Eight electrodes in an analyzer carry a thin membrane that users replace, and this cap holds it. The membrane is 8.6 mm across and 0.1 mm thick, on a polypropylene carrier ring that is heat-sealed over the cap's face. The cap is pushed onto a plastic tip of 7.25 mm that narrows slightly towards its end. Six millimetres from that end sits a 1 mm O-ring in a groove 5.7 mm across, to be squeezed by 15 to 20%; a collar begins 9.1 mm from the end. A sensing stem of 2 mm stands 0.8 mm out of the end, and has to reach the membrane through the cap. Trapped air must not burst the membrane; a waist in the tip gives it 60 mm³. With its cap the electrode enters a seat 9.2 mm wide and 7.9 mm deep, through an M12 x 1 thread, and the sample wets the middle 2.5 mm. Conditions are 37 °C and salt solution. This comes to 2,400 a year before spares.

The cap has to weld to a polypropylene carrier, so it is polypropylene too, and moulded for the number needed.

The seat allows 9.2 mm and the tip takes 7.25 mm. Walls of 0.8 mm fit between them: 9 mm outside and 7.4 mm inside at the root, both tapering towards the face. At the O-ring the bore is 7.33 mm, which leaves the ring 0.82 mm, a squeeze of 18%. This both seals the cap and holds it on. Bore and groove may each scatter by 0.05 mm in moulding, and single caps then run from 13 to 23%. That leaves the 15 to 20% asked at both ends, though an O-ring at rest still seals there. The mould's core is to be corrected after the first shots, to a bore of 7.35 mm at the O-ring. That only moves the middle, so bores and grooves must also be gauged, and only those within 0.025 mm of 7.35 and 5.7 mm used: the gap is then 0.80 to 0.85 mm, and the squeeze 15 to 20%.

The face has a window of 2.4 mm, so the membrane is supported right up to the edge of the wetted area. The 2 mm stem passes through it with 0.2 mm all round, and ends flush with the face, which is 0.8 mm thick.

At the mouth a 10.6 mm rim gives fingernails a hold. It still passes the M12 thread and stays just above the seat. A small chamfer leads the O-ring in.

A flute in the mouth lets air past the O-ring until the last 0.4 mm. That presses some 17 mm³ into the waist's 60, or about 0.3 bar.

The part in build123d (millimetres):

```python
"""Membrane cap. Its membrane is heat-sealed across its face; it is pushed on over the electrode's O-ring, and pulled off by the rim.
z = 0 is the outside of the membrane, and z runs to the mouth; the end of the electrode's tip lies on the cap's floor, at z = 0.9."""

import math
from build123d import *

Z = Vector(0, 0, 1)
UP = (Align.CENTER, Align.CENTER, Align.MIN)
CUT = Mode.SUBTRACT


def on_z(z, points):
    return [Vector(x, y, z) for x, y in points]


DRAFT = 0.6
TIP_D = 9
TIP_LONG = 10
COLLAR_D = 10.6
CAP_WALL = 0.8
CAP_RIM = COLLAR_D
CAP_MOUTH = 9
CAP_LEAD = 0.3
CAP_WINDOW = 2.4
FILM = (8.6, 0.1)
CAP_VENT_D, CAP_VENT_DEEP, CAP_VENT_LONG = 1, 0.25, 1.8  # a flute in the cap's mouth lets the air past the O-ring until the cap is nearly home


def rounds(points, way, d, long, end=None, mode=Mode.ADD):
    """Cylinders, or cones that end at another diameter, from the points along the way."""
    with Locations(*[Plane(p, z_dir=way).location for p in points]):
        if end is None:
            Cylinder(d / 2, long, align=UP, mode=mode)
        else:
            Cone(d / 2, end / 2, long, align=UP, mode=mode)


def turned(profile, mode=Mode.ADD):
    """A section of (diameter, z) revolved about z."""
    with BuildSketch(Plane.XZ) as section:
        Polygon(*[(d / 2, z) for d, z in profile], align=None)
    revolve(section.sketch, Axis.Z, mode=mode)


def drafted(size, deep, angle=DRAFT):
    return size - 2 * deep * math.tan(math.radians(angle))


CAP_BORE = TIP_D - 2 * CAP_WALL
CAP_FLOOR = FILM[1] + CAP_WALL


def tip_d(d, z):
    """A tip narrows from its collar to its face."""
    return drafted(d, TIP_LONG - z)


rim, lead = CAP_MOUTH - CAP_WALL, CAP_MOUTH - 2 * CAP_LEAD
with BuildPart() as cap:
    turned([(CAP_WINDOW, FILM[1]), (tip_d(TIP_D, FILM[1]), FILM[1]), (tip_d(TIP_D, rim), rim), (CAP_RIM, rim), (CAP_RIM, CAP_MOUTH),
            (CAP_BORE + 2 * CAP_LEAD, CAP_MOUTH), (tip_d(CAP_BORE, lead), lead), (tip_d(CAP_BORE, CAP_FLOOR), CAP_FLOOR), (CAP_WINDOW, CAP_FLOOR)])
    rounds(on_z(CAP_MOUTH, [(0, (CAP_BORE - CAP_VENT_D) / 2 + CAP_VENT_DEEP)]), -Z, CAP_VENT_D, CAP_VENT_LONG, drafted(CAP_VENT_D, CAP_VENT_LONG), CUT)

result = cap.part
```
